Quick couplings for server hoses screw into this piece, which stands on the flat wall of a square 304 stainless coolant tube. The wall is 3 mm thick with a 17 mm hole, and nothing may stand into the bore beneath it.

Taking the tube's outer face as datum, the port's face may be up to 18 mm above it. The port is ISO 11926-1, 9/16-18 UNF-2B: full thread to at least 12.7 mm below its face, and a sealing cone 15.6 mm across at the mouth, 12 degrees a side and 2.5 mm deep. The next port is 48 mm away, and the tube's flat is 34 mm wide.

A leaning technician can put 250 N sideways on the coupling, 75 mm beyond the port's face. Proof pressure is 20.7 bar. The joint to the tube must be helium-tight and last ten years in water-glycol at 65 °C. We use 11,400 a year.

The tube's wall holds only two turns of this thread, so the piece has to bring its own depth. It stands 11.5 mm above the tube and reaches 2.5 mm into the hole, which makes 14 mm of port, threaded from the cone down. The pilot, 16.8 mm across, ends 0.5 mm inside the wall.

I turn it from 304 bar, the tube's own grade, to be welded all round. Its foot has a rounded 1.2 mm lip, which the torch melts into the bead.

A body 19 mm across leaves a flat 1.4 mm wide round the cone's mouth, short of the standard's 25 mm spot face, but over 6 mm of flat beside the lip for the torch. The side load bends it just above the lip with 250 N × 85.3 mm; on 458 mm³ that is 47 MPa.

The lathe leaves stock on face and bore; cone and thread are cut after the ring weld.

The part in FreeCAD (millimetres):

```python
"""Branch socket."""

from math import radians, sqrt, tan

import FreeCAD as App
import Part
from FreeCAD import Vector

TUBE_HOLE = 17
BRANCH_MAJOR = 14.29  # 9/16-18, ISO 11926-1, for a UQD04 coupling's stud
SEAT_D, SEAT_ANGLE, SEAT_DEPTH = 15.6, 12, 2.5
SOCKET_D, SOCKET_H = 19, 11.5
LIP = 1.2  # the ring weld's bead, turned on the foot as a lip that the torch fuses
PILOT_D, PILOT_L = TUBE_HOLE - 0.2, 2.5  # ends within the wall
EDGE = 0.3  # chamfers


def seat_radius(depth):
    """Radius of a sealing cone at a depth below its face."""
    return SEAT_D / 2 - depth * tan(radians(SEAT_ANGLE))


def port_section(face, back):
    """Half section of a port's bore: sealing cone and 45 degree step, then the through thread."""
    r = BRANCH_MAJOR / 2
    foot_r, foot_z = seat_radius(SEAT_DEPTH), face - SEAT_DEPTH
    mouth = [(SEAT_D / 2, face), (foot_r, foot_z), (r, foot_z - (foot_r - r))]
    return [(0, face), *mouth, (r, back), (0, back)]


def polyline(points):
    """Wire through (radius, z) points in the XZ plane."""
    return Part.makePolygon([Vector(r, 0, z) for r, z in points])


def revolve(wire):
    """Solid of a closed half section turned about the Z axis."""
    return Part.Face(wire).revolve(Vector(0, 0, 0), Vector(0, 0, 1), 360)


pilot = polyline([
    (0, -PILOT_L),
    (PILOT_D / 2 - EDGE, -PILOT_L),
    (PILOT_D / 2, -PILOT_L + EDGE),
    (PILOT_D / 2, 0),
    (SOCKET_D / 2 + LIP, 0),
])
lip = Part.Arc(
    Vector(SOCKET_D / 2 + LIP, 0, 0),
    Vector(SOCKET_D / 2 + LIP * sqrt(0.5), 0, LIP * sqrt(0.5)),
    Vector(SOCKET_D / 2, 0, LIP),
).toShape()
socket = polyline([
    (SOCKET_D / 2, LIP),
    (SOCKET_D / 2, SOCKET_H - EDGE),
    (SOCKET_D / 2 - EDGE, SOCKET_H),
    (0, SOCKET_H),
    (0, -PILOT_L),
])
body = revolve(Part.Wire([pilot, lip, socket]))

section = port_section(SOCKET_H, -PILOT_L)
bore = revolve(polyline(section + section[:1]))

result = body.cut(bore)
Part.show(result)
```
